Please design the left side cover for the base of a store robot, 250 a year. x runs forward from the wheel axle, y left from the middle, z up from the floor.

The outside must be flush with its neighbours: y = 262 at z = 44, leaning in 3° above that, with a top of 3,000 mm spherical radius that falls from z = 335 at x = -223 to 249 at x = 248 on the middle plane. The rear cover starts at x = -223, with a 1.5 mm gap. The nose starts at x = 278, has its inner face 3 mm under the flush surface, and slides 25 mm back over your cover.

Leave the top open for the tower inside (-183, 144), (5, 168), (106, 150), (173, 105), (216, 55) and (262, 26). Keep at least 25 mm off the floor. The frame (y = 234) holds the cover at x = -170 and 190, z = 104, by ball studs on feet that are bonded inside it afterwards. Shoppers lean on it with 100 N; rubber rests reach z = 259 at (180, 118) and z = 323 at (-200, 175).

A large, curved, visible panel at 250 a year suits vacuum forming: ABS sheet over a raised tool, then trimming and milling of the tower's opening.

Below z = 44 the side tucks in by 35°, so the floor edge is hidden. That would lock the cover on a tool that is drawn upwards, so it is drawn sideways. The top then becomes a side wall of the tool, and near the front it is almost level across, under 1°. I tilt the part by 2° for forming and trim its lower edge at that slant, which gives the top its draft.

Drawn this way, the tool stands about 240 mm high, as the top reaches in to y = 26. The sheet stretches to some 2.5 times its area, so 3 mm sheet would end about 1.2 mm thick. It takes 8 mm sheet to leave the 3 mm that is drawn, as 8 / 2.5 = 3.2 mm, and it must be blown into a bubble before the tool rises, so that it thins evenly and the top isn't left thinner. The tool is cut back at the side, where a little more is left, and the feet are made shorter by as much, or the cover would stand proud of its neighbours.

From x = 248 the top is sunk by 15 mm and the side by 12 mm. The nose's inner face then lies 12 mm above the top at rest, and its edge stops at x = 253, 5 mm short of the step. But the top falls forward by about 15.5° here, so 25 mm of travel brings the nose 25 × sin 15.5° = 6.7 mm nearer. That leaves about 5 mm over the top, and about 2.5 mm at its rounded edge and at the hem, where the nose's corner closes in too. A top sunk by 12 mm would leave only 2 mm, and 1 mm at its rounded edge, and formed sheet can stray by as much. The side can't be sunk by 15 mm as well: the front castor swivels behind it and reaches 61.2 mm from (220, 178), and the hem would stand 1.4 mm in its way. So the whole sunk front is 12 mm under the surface and then lowered by 3 mm. That also moves the tucked hem out by 3 × tan 35° = 2.1 mm, about 3.5 mm clear of the castor. The step has a 9 mm outer radius, less than its depth of 10.3 mm at the hem, and 8 mm in the hollow, so that the sheet isn't drawn thin there.

Under a hand that leans near a rest, the top gives a little and then sits on it. Midway, 190 mm from either rest, the rests alone don't back the top, which is 80 mm wide there with an open edge: 100 N on that edge would bend it by 0.168 × 100 × 80² / 5,900 = 18 mm, even if the side stays stiff. So I ask the frame's designer for a steel bar of 20 × 8 mm from rest to rest, that follows the opening 20 mm outside it, with a 3 mm rubber face 2 mm under the top. At each end it is bolted down in place of the rest's rubber, on a 4 mm spacer, so that its face reaches the same height there. The bar is about 400 mm long, and 100 N midway bends it by 100 × 400³ / (48 × 210,000 × 853) = 0.7 mm, so the top sits on it there too. The cover relies on this bar.

The part in CadQuery (millimetres):

```python
"""Left cover."""

import math
import cadquery as cq

WALL = 3
SEAM = 1.5
HOLLOW_R = 8
BASE_REAR, BASE_FRONT, BASE_HALF, BASE_LEAN = -333, 350, 262, 3
REAR_R, FRONT_R, EDGE_R = 100, 72, 20
CLEARANCE, HEM_Z, HEM_ANGLE = 28, 44, 35
TOP_Z, TOP_SLOPE, TOP_R = 304, 10, 3000
REAR_SEAM, FRONT_SEAM, NOSE_SEAM, BAND_SINK, BAND_R = -223, 248, 278, 12, 9
BAND_DROP = 3  # the sunk front is lowered too, as the nose comes nearer to its top when it slides back; the hem stays clear of the castor
COVER_TIP = 2  # the side covers are formed and trimmed at this slant, which drafts their tops
BAND_END = NOSE_SEAM - 1  # the side covers come off past the nose
WELL = [(-286, 0), (-275, 63), (-235, 114), (-183, 144), (-84, 167), (5, 168), (106, 150), (143, 132), (173, 105), (196, 73), (216, 55), (243, 42), (262, 26)]  # the opening for the tower


def tan(degrees):
    return math.tan(math.radians(degrees))


def cos(degrees):
    return math.cos(math.radians(degrees))


def sin(degrees):
    return math.sin(math.radians(degrees))


def slab(x=(-2000, 2000), y=(-2000, 2000), z=(-2000, 2500)):
    """A plain block between these limits."""
    return (
        cq.Workplane("XY")
        .box(x[1] - x[0], y[1] - y[0], z[1] - z[0], centered=False)
        .translate((x[0], y[0], z[0]))
    )


def base_body(depth=0):
    """The base as one solid, so far under the outer surface: leaning sides, a crowned top that falls to the front, a tucked hem."""
    rise = depth * (1 / cos(HEM_ANGLE) - 1 / cos(BASE_LEAN)) / (tan(HEM_ANGLE) + tan(BASE_LEAN))
    less = depth / cos(BASE_LEAN) + rise * tan(BASE_LEAN)
    plan = (
        cq.Sketch()
        .push([((BASE_FRONT + BASE_REAR) / 2, 0)])
        .rect(BASE_FRONT - BASE_REAR - 2 * less, 2 * (BASE_HALF - less))
        .reset()
        .vertices("<X")
        .fillet(REAR_R - less)
        .reset()
        .vertices(">X")
        .fillet(FRONT_R - less)
        .reset()
    )
    level = cq.Workplane("XY", origin=(0, 0, HEM_Z + rise))
    sides = level.placeSketch(plan).extrude(340, taper=BASE_LEAN)
    hem = cq.Workplane("XY", origin=(0, 0, HEM_Z + rise)).placeSketch(plan).extrude(-32, taper=HEM_ANGLE)
    crown = (
        cq.Workplane("XY")
        .sphere(TOP_R - depth)
        .rotate((0, 0, 0), (0, 1, 0), 90)
        .translate((-TOP_R * sin(TOP_SLOPE), 0, TOP_Z - TOP_R * cos(TOP_SLOPE)))
    )
    body = sides.union(hem).intersect(crown)
    body = body.faces("%SPHERE").edges().fillet(EDGE_R - depth)
    return body.edges().filter(lambda e: abs(e.Center().z - HEM_Z - rise) < 0.01).fillet(EDGE_R - depth)


def flank_body(depth=0):
    """The base with its front sunk, where the nose slides over it."""
    front = FRONT_SEAM - depth
    body = base_body(depth).intersect(slab(x=(-400, front)))
    body = (
        body.faces(">X")
        .edges()
        .filter(lambda e: e.Center().z > CLEARANCE / 2 + depth)
        .fillet(BAND_R - depth)
    )
    body = (
        body.union(base_body(depth + BAND_SINK).translate((0, 0, -BAND_DROP)))
        .intersect(slab(z=(CLEARANCE - 6, 500)))
    )
    # the inner corner between the band's end and the sunk front
    return (
        body.faces()
        .filter(lambda f: f.Center().x > front + 1)
        .edges()
        .filter(lambda e: abs(e.Center().x - front) < 0.05 and e.Center().z > CLEARANCE - 5)
        .fillet(HOLLOW_R + depth)
    )


def well():
    """The opening in the base's top for the tower."""
    return (
        cq.Workplane("XY", origin=(0, 0, 150))
        .spline(WELL, tangents=[(0, 1), (0.7, -0.7)], scale=False)
        .lineTo(BAND_END + 5, WELL[-1][1])
        .lineTo(BAND_END + 5, 0)
        .close()
        .extrude(300)
    )


trim = cq.Plane(
    origin=(0, BASE_HALF - (HEM_Z - CLEARANCE) * tan(HEM_ANGLE), CLEARANCE),
    xDir=(1, 0, 0),
    normal=(0, -sin(COVER_TIP), cos(COVER_TIP)),
)

result = (
    flank_body()
    .intersect(slab(x=(REAR_SEAM + SEAM / 2, BAND_END), y=(SEAM / 2, 400)))
    .intersect(cq.Workplane(trim).rect(2000, 2000).extrude(600))
    .cut(flank_body(WALL))
    .cut(well())
)
```
